The robot finds its way with a rotating laser scanner that hangs head down under a steel deck. Design what carries it.

Datum is the deck's underside, on the scanner's axis. The scanner's mounting face must lie level, 16.6 mm below, so that the beam meets the slot in the cover. The scanner is 60 mm square, weighs 185 g and has four M3 threads, 6 mm deep, at ±22, ±22 mm in that face. The deck, 3.4 mm thick, has M3 threads at ±53 mm across and ±18 mm along; nothing may stick out of its top. Two M6 screws in nuts 11 mm wide end 7.8 mm below the deck, at ±22 mm across and 2 mm behind the axis. The scanner's cable leaves to the rear.

The deck with scanner is assembled on the bench, then lowered on to the robot, and the screws into the deck are driven from below with the scanner in place. Door strips shake it, say 5 g. Indoors, 2,000 a year.

Shaken at 5 g, the scanner pulls with only 9 N, so what counts is a level seat at the right height. A hat section does it: a floor for the scanner, two short legs and two flanges against the deck. It is laser-cut and bent from 1.9 mm S235 and powder-coated; four bends in one strip need no welding.

The floor's underside is 16.6 mm below the deck. That leaves 14.7 mm above the floor, and 6.9 mm under the ends of the M6 screws, enough for the heads of the scanner's screws, which go in before the bracket is mounted.

The legs stand 76 mm apart outside, 8 mm beyond the scanner on each side, and the flange screws sit at ±53 mm, so a driver passes the scanner's body from below. An M3 x 5 screw goes 3.1 mm into the 3.4 mm deck and stays below its top. The bracket ends 2 mm short of the scanner's rear side, so the cable can rise behind it without a hole.

CAD program (OpenSCAD, mm):

```openscad
/*
Lidar bracket, in the robot's coordinates: z is up from the floor, and -y is forward.
The brief's datum, the deck's underside on the scanner's axis, lies at (0, -178, 296.58).
*/

$fn = 96;
eps = 0.01;

PLATE_T = 3.42;
SHEET_T = 1.9;
CLEAR_M3 = 3.4;  // clearance hole for metric screws

// The corners of a centred rectangle.
function four(x, y) = [[x, y], [-x, y], [-x, -y], [x, -y]];

LIDAR_Y = -178;
DECK_TOP = 300;
DECK_Z = DECK_TOP - PLATE_T;
LIDAR_TOP = 280;
LIDAR_SIDE = 60;
LIDAR_SCREWS = [for (p = four(22, 22)) [p.x, LIDAR_Y + p.y]];
LIDAR_BRACKET_SCREWS = [for (p = four(53, 18)) [p.x, LIDAR_Y + p.y]];

toe = LIDAR_BRACKET_SCREWS[0].x + 8;
leg = LIDAR_SIDE / 2 + 8;
z = DECK_Z - SHEET_T;

// Points on a quarter turn about c, from angle a to angle b.
function arc(c, r, a, b, n = $fn / 4) =
    [for (i = [0:n]) let (w = a + (b - a) * i / n) c + r * [cos(w), sin(w)]];

// The section of the bent sheet, with an inner bend radius of t.
module bent(t) {
    low = [leg - 2 * t, LIDAR_TOP + 2 * t];
    high = [leg + t, z - t];
    for (side = [0, 1])
        mirror([side, 0])
            polygon(concat(
                [[0, LIDAR_TOP]],
                arc(low, 2 * t, -90, 0),
                arc(high, t, 180, 90),
                [[toe, z], [toe, z + t]],
                arc(high, 2 * t, 90, 180),
                arc(low, t, 0, -90),
                [[0, LIDAR_TOP + t]]
            ));
}

// Cuts for round holes right through the bracket.
module pierce(places, d) {
    for (p = places)
        translate([p.x, p.y, LIDAR_TOP - eps])
            cylinder(d = d, h = DECK_Z - LIDAR_TOP + 2 * eps);
}

module bracket() {
    difference() {
        translate([0, LIDAR_Y, 0])
            rotate([90, 0, 0])
                linear_extrude(height = LIDAR_SIDE - 4, center = true)
                    bent(SHEET_T);
        pierce(LIDAR_SCREWS, CLEAR_M3);
        pierce(LIDAR_BRACKET_SCREWS, CLEAR_M3);
    }
}

bracket();
```
